- Joins the lower end of a robot's shin to an exchangeable foot; 18 a year.
- Datum: knee axis at the origin, z up the shin, x away from the body, y along the axis.
- The shin's two cheeks have inner faces at y = ±20 and outer faces at ±23. They are 39 mm deep in x and end at z = −57. M3 bolts pass through them at x = ±12, z = −50, and a 2 mm hole lies midway between the bolts.
- The foot's flat plate lies below, with four M3 threads on a 26 mm square. It must fit in any quarter turn.
- A 3 mm lead may rise through the foot's 22 mm central hole and leave toward −x. It needs holding there.
- At full bend the thigh's face passes through (x, z) = (−17, −44) and (−20.6, −49).
- The knee can apply 3.4 N m about y.

The bracket is a channel that plugs in between the shin's cheeks. Sintered PA12 forms it in one piece with its lead clip.

Its walls are 2.85 mm thick with 0.15 mm of play to each cheek. A ledge, 39 × 46 mm, lies under the cheeks and carries the leg's load directly. The bolts take the knee's torque: 3400 N mm over 24 mm is 142 N, or 71 N at each cheek.

The channel is open at both ends, so nuts reach inside once it sits in the shin. The foot's four screws are driven from above before that, as the bolts' ends and nuts then stand over their heads. The 3 mm floor has four 3.4 mm holes on the 26 mm square, wide enough for a printed pattern to meet fixed threads in any quarter turn. A 22 mm hole passes the lead, and a snap clip holds it on its way out.

A square upper corner on the body side would strike the folded thigh, so it is cut back by 5 mm.

The part in build123d (millimetres):

```python
"""Foot bracket."""

from functools import cache
from build123d import *

M3_CLEAR = 3.2
M3_MEDIUM = 3.4  # ISO 273 medium, where a printed pattern of holes meets fixed threads
LEAD_IN = 0.4
POCKET_PLAY = 0.3
FORK_OUT = 23  # outer faces of the shin's cheeks
SHIN_DEPTH = 39
SHIN_BOTTOM = -57
SHIN_WALL = 3
SHIN_IN = FORK_OUT - SHIN_WALL
SHIN_BOLT_X, SHIN_BOLT_Z, SHIN_MIDDLE_HOLE = 12, -50, 2
FOOT_SOLE, FOOT_FLOOR, FOOT_TOP, FOOT_WALL = -59, 3, -44, 3
FOOT_SCREWS = [(x, y) for x in (-13, 13) for y in (-13, 13)]
FOOT_HOLE_D = 22
FOOT_LEAD = 3
LEAD_SQUEEZE = 0.3  # of a jacket, in a clip
GRIP_LENGTH, GRIP_WALL = 4, 2.5  # of the snap clip
FOOT_GRIP = (-14, 0, -50)
UP = (Align.CENTER, Align.CENTER, Align.MIN)


def lead_grip_sketch(at, d, root):
    """A snap clip round a lead that runs along x through the point; it grows from the level z = root, and opens away from it."""
    x, y, z = at
    with BuildSketch(Plane.YZ.offset(x)) as grip:
        with Locations(Pos(y, z) * Rot(0, 0, 0 if root < z else 180)):
            Circle(d / 2 + GRIP_WALL)
            Rectangle(d + 2 * GRIP_WALL, abs(z - root), align=(Align.CENTER, Align.MAX))
            Circle((d - LEAD_SQUEEZE) / 2, mode=Mode.SUBTRACT)
            Rectangle(0.7 * d, d + GRIP_WALL, align=(Align.CENTER, Align.MIN), mode=Mode.SUBTRACT)
    return grip.sketch


@cache
def make_foot_bracket():
    with BuildPart() as foot:
        with BuildSketch(Plane.XY.offset(FOOT_SOLE)):  # the shin stands on this ledge
            RectangleRounded(SHIN_DEPTH, 2 * FORK_OUT, 2)
        extrude(amount=SHIN_BOTTOM - FOOT_SOLE)
        chamfer(foot.faces().sort_by(Axis.Z)[0].edges(), 0.8)
        with BuildSketch(Plane.XZ) as side:
            with Locations((0, (FOOT_TOP + SHIN_BOTTOM) / 2)):
                Rectangle(SHIN_DEPTH, FOOT_TOP - SHIN_BOTTOM)
            fillet(side.vertices().group_by(Axis.Y)[-1].sort_by(Axis.X)[-1], 2)
            chamfer(side.vertices().group_by(Axis.Y)[-1].sort_by(Axis.X)[0], 5)  # clears the thigh at full bend
        extrude(amount=SHIN_IN - POCKET_PLAY / 2, both=True)
        chamfer(foot.faces().sort_by(Axis.Z)[-1].edges().filter_by(Axis.X), LEAD_IN)
        with Locations((0, 0, FOOT_SOLE + FOOT_FLOOR)):
            Box(SHIN_DEPTH, 2 * (SHIN_IN - FOOT_WALL), 20, align=UP, mode=Mode.SUBTRACT)
            Hole(FOOT_HOLE_D / 2)
            with Locations(*FOOT_SCREWS):
                Hole(M3_MEDIUM / 2)
        with Locations(Plane.XZ):
            with Locations((-SHIN_BOLT_X, SHIN_BOLT_Z), (SHIN_BOLT_X, SHIN_BOLT_Z)):
                Hole(M3_CLEAR / 2)
            with Locations((0, SHIN_BOLT_Z)):
                Hole(SHIN_MIDDLE_HOLE / 2)
        extrude(lead_grip_sketch(FOOT_GRIP, FOOT_LEAD, FOOT_SOLE + FOOT_FLOOR), GRIP_LENGTH / 2, both=True)
    return foot.part


result = make_foot_bracket()
```
